Middle floor of a table robot; a 180 N lift passes through it. Datum: body centre, y rearward, mm; points repeat at -x unless marked *.
- Inside shells: (122,-165), (167,-120), (167,79), (83,163), side corners rounded 20, rear 100.
- Below: corner columns M3 (136,-142.5), (147.3,-131.2); rear posts M3 (125,115.3), (119.3,121); drive brackets M4 (85,-52), (85,-22).
- Above: columns M3 (116,-129.5), (124,-129.5), (146.7,80.1), (139.3,91.9); chain column* M3 (155.2,-43.2), (148.8,-36.8).
- Carousel* at (0,18): bearing flange below, four M3 on 35, its 22 bearing shut in by the plate; 11 shaft through the plate, with a 28 flange turning 1 above; 272 tray turning 4 above, with screws in its underside 28 and 53 from the centre.
- Its belt motor* below: M3 (±26.5,72.6), (±26.5,90.6), sliding 6 fore and aft.
- Pusher*: 36 head rising at (0,-58); guide M3 (-32,-66), (-32,-94), (25,-66).
- Carriage rises through: x to 110 ahead of y=-124; nut blocks, radius 12 at (126,-107) to 10.5 at (146,-78), reaching inward to x=100; chain end and lug* within 8 of (123,-69) and (130,-62), the lug running on to the right nut block; sleeving* 6 at (95,-91).
- Cables: 20x46 at (150,42); 10* at (142.8,-49.2). Index sensor* M5 (102.2,77).

The plate ties the lower frame to the upper one and lets a carriage through its front. I cut it from 3 mm 6061-T6 by laser, because most of the work is outline, and then drill and tap it.

The front is open 222 mm wide, back to y = -119. Side bays follow the nut blocks with 1.5 mm to spare, and the right bay is wider for the chain lug and sleeving. The front corners stay as ears, which carry the front columns.

A tray turns only 4 mm above. The screws of the bearing housing, pusher guide and drive brackets are therefore countersunk flush from above.

The belt motor hangs in four slots with 6 mm of travel, so the belt is tensioned without an idler. A 38 mm hole passes the 36 mm pusher head. A 7 mm hole at (-28, 18) lets a driver reach the inner screws in the tray's underside, and the window beside it the outer ones. Rounded windows take out metal between the fixings.

The part in CadQuery (millimetres):

```python
"""Middle plate."""

import math
import cadquery as cq


def both(points):
    return [(side * x, y) for side in (-1, 1) for x, y in points]


def polar(r, angle, centre=(0, 0)):
    return centre[0] + r * math.cos(math.radians(angle)), centre[1] + r * math.sin(math.radians(angle))


def ring(r, count, start=0, centre=(0, 0)):
    return [polar(r, start + 360 * k / count, centre) for k in range(count)]


def corners(dx, dy, centre=(0, 0)):
    return [(centre[0] + i * dx / 2, centre[1] + j * dy / 2) for i in (-1, 1) for j in (-1, 1)]


def plan(frame, points):
    """Where points of a frame lie, seen from above."""
    return [(frame * cq.Location((x, y, 0))).toTuple()[0][:2] for x, y in points]


CLEAR = {3: 3.4, 4: 4.5}
SINK = {3: 6.8, 4: 9.1}
FRONT, SIDE = -165, 167
REAR, REAR_CUT, REAR_R = 163, 84, 100  # depth and rear corners
CORNER_Y, CORNER_CUT, CORNER_R = -120, 43, 20
SCREW_RUN = 31  # middle of a corner column, from (124, -163) along the cut corner
FRONT_FACET = cq.Location(cq.Plane((SIDE - CORNER_CUT, CORNER_Y - CORNER_CUT, 0), (1, -1, 0), (0, 0, 1))) * cq.Location((0, SCREW_RUN, 0))
REAR_FACET = cq.Location(cq.Plane((SIDE - REAR_CUT / 2, REAR - REAR_CUT / 2, 0), (1, 1, 0), (0, 0, 1)))
PLATE_T = 3
OPENING = 111
MID_NOTCH_Y = -119
RISER_AT = (150, 42)
RISER_L = 46
RISER_W = 20
MID_WINDOWS = ([((82, 26), 92, 56), ((63, 101), 50, 76), ((19, 128), 26, 46), ((54, -34), 42, 46), ((108, 100), 24, 20)], [((-126, -35), 58, 50), ((116, -24), 38, 28)])
WINDOW_R = 8
POST_T = 8
REAR_POST_ENDS = [(-POST_T / 2, -4), (-POST_T / 2, 4)]
CORNER_COLUMN_T = 12
CORNER_ENDS = [(-CORNER_COLUMN_T / 2, -8), (-CORNER_COLUMN_T / 2, 8)]
FRONT_COLUMN = cq.Location((120, -129.5, 0))
FRONT_COLUMN_ENDS = [(-4, 0), (4, 0)]
REAR_COLUMN = cq.Location((143, 86, 0), (0, 0, 1), 32)
REAR_COLUMN_ENDS = [(0, -7), (0, 7)]
LIP_D = 19
WHEEL_Y = -37
BRACKET_X = 80
BRACKET_T = 10
BRACKET_HEAD = (-15, 15)
LIFT_AT = (126, -107)
ROD_AT = (146, -78)
NUT_BLOCK_W = 24
SLEEVE_D = 21
CHAIN = cq.Location(cq.Plane((123, -69, 0), (1, 1, 0), (0, 0, 1)))
CHAIN_R = 15
CHAIN_H = 10
CHAIN_LUG = 10
CHAIN_COLUMN_T = 12
CHAIN_COLUMN = CHAIN * cq.Location((2 * CHAIN_R + (CHAIN_H + CHAIN_COLUMN_T) / 2, 0, 0))
CHAIN_COLUMN_ENDS = [(0, -4.5), (0, 4.5)]
DROP_AT, DROP_D = plan(CHAIN, [(2 * CHAIN_R - 2, 0)])[0], 10  # the servos' leads go down through a grommet here
TILT_Y = -147
SLEEVING_D = 6
SLEEVING_TURN = (95, -91)
JAW_ALONG = 86
POCKET_R = 76
POCKET_Y = TILT_Y + JAW_ALONG + 3  # the pusher's centre
ROTOR_AT = (0, POCKET_Y + POCKET_R)
MAGNET_R = 118
DIVIDER_SCREWS = (28, 53)
SERVICE_AT, SERVICE_D = (-DIVIDER_SCREWS[0], ROTOR_AT[1]), 7  # a driver reaches a divider's screws here and through the window beside it
ROTOR_CENTRES = 58.6
STEPPER_AT = (0, ROTOR_AT[1] + ROTOR_CENTRES)
HANGER_SLOT = 6
INDEX_D = 5
INDEX_AT = polar(MAGNET_R, 30, ROTOR_AT)
HEAD_D = 36
GUIDE_SCREWS = [(-32, -66), (-32, -94), (25, -66)]
BASE_FEET = both(plan(FRONT_FACET, CORNER_ENDS) + plan(REAR_FACET, REAR_POST_ENDS))
COLUMN_FEET = both(plan(FRONT_COLUMN, FRONT_COLUMN_ENDS) + plan(REAR_COLUMN, REAR_COLUMN_ENDS))
BRACKET_HEADS = both([(BRACKET_X + BRACKET_T / 2, WHEEL_Y + y) for y in BRACKET_HEAD])
CHAIN_COLUMN_FEET = plan(CHAIN_COLUMN, CHAIN_COLUMN_ENDS)
ROTOR_FEET = ring(17.5, 4, centre=ROTOR_AT)
HANGER_FEET = corners(53, 18, (STEPPER_AT[0], STEPPER_AT[1] + 5))


def body():
    """The plate's blank, to the inner face of the shells."""
    half = [(SIDE - (CORNER_Y - FRONT), FRONT), (SIDE, CORNER_Y), (SIDE, REAR - REAR_CUT), (SIDE - REAR_CUT, REAR)]
    return (
        cq.Workplane("XY")
        .polyline(half + [(-x, y) for x, y in reversed(half)])
        .close()
        .extrude(PLATE_T)
        .edges("|Z")
        .filter(lambda e: abs(e.Center().y - CORNER_Y) < 1)
        .fillet(CORNER_R)
        .edges("|Z")
        .filter(lambda e: e.Center().y > 0)
        .fillet(REAR_R)
    )


def rounded(centre, width, depth, radius):
    return cq.Workplane("XY").moveTo(*centre).rect(width, depth).extrude(PLATE_T).edges("|Z").fillet(radius)


def belt(circles):
    """The outline drawn tight round circles (x, y, r), listed anticlockwise."""
    tangents = []
    for (x0, y0, r0), (x1, y1, r1) in zip(circles, circles[1:] + circles[:1]):
        way = math.degrees(math.atan2(y1 - y0, x1 - x0) - math.acos((r0 - r1) / math.hypot(x1 - x0, y1 - y0)))
        tangents.append((polar(r0, way, (x0, y0)), polar(r1, way, (x1, y1))))
    outline = cq.Workplane("XY").moveTo(*tangents[0][0])
    for (_, b), (c, _) in zip(tangents, tangents[1:] + tangents[:1]):
        outline = outline.lineTo(*b).tangentArcPoint(c, relative=False)
    return outline.close().extrude(PLATE_T)


def make_middle_plate():
    # the carriage rises through here
    carriage_way = (
        belt([(*LIFT_AT, NUT_BLOCK_W / 2 + 1.5), (*ROD_AT, SLEEVE_D / 2 + 1.5)])
        .union(rounded((OPENING - 10, LIFT_AT[1]), 54, NUT_BLOCK_W + 3, 3))
        .union(cq.Workplane("XY").moveTo(OPENING / 2, MID_NOTCH_Y - 30).rect(OPENING, 60).extrude(PLATE_T))
        .union(cq.Workplane("XY").moveTo(OPENING - 37 / 2, MID_NOTCH_Y).rect(37, 12).extrude(PLATE_T))
        .mirror("YZ", union=True)
    )
    chain_way = belt([
        (*SLEEVING_TURN, SLEEVING_D / 2 + 5),
        (*ROD_AT, SLEEVE_D / 2 + 1),
        (*plan(CHAIN, [((CHAIN_H + CHAIN_LUG) / 2, 0)])[0], CHAIN_LUG + 0.5),
    ])
    plate = body().cut(carriage_way).cut(chain_way)

    plate = plate.pushPoints(both([RISER_AT])).slot2D(RISER_L, RISER_W, 90).cutBlind(PLATE_T)
    plate = plate.pushPoints(HANGER_FEET).slot2D(HANGER_SLOT + CLEAR[3], CLEAR[3], 90).cutBlind(PLATE_T)
    for centre, d in ((ROTOR_AT, LIP_D), ((0, POCKET_Y), HEAD_D + 2), (SERVICE_AT, SERVICE_D), (DROP_AT, DROP_D)):
        plate = plate.pushPoints([centre]).circle(d / 2).cutBlind(PLATE_T)

    pairs, singles = MID_WINDOWS
    for centre, width, depth in [(c, w, d) for p, w, d in pairs for c in both([p])] + singles:
        plate = plate.cut(rounded(centre, width, depth, WINDOW_R))

    return (
        plate.faces(">Z")
        .workplane(origin=(0, 0, PLATE_T))
        .pushPoints(BASE_FEET + COLUMN_FEET + CHAIN_COLUMN_FEET)
        .hole(CLEAR[3])
        .pushPoints(ROTOR_FEET + GUIDE_SCREWS)
        .cskHole(CLEAR[3], SINK[3], 90)
        .pushPoints(BRACKET_HEADS)
        .cskHole(CLEAR[4], SINK[4], 90)
        .pushPoints([INDEX_AT])
        .hole(INDEX_D)
    )


result = make_middle_plate()
```
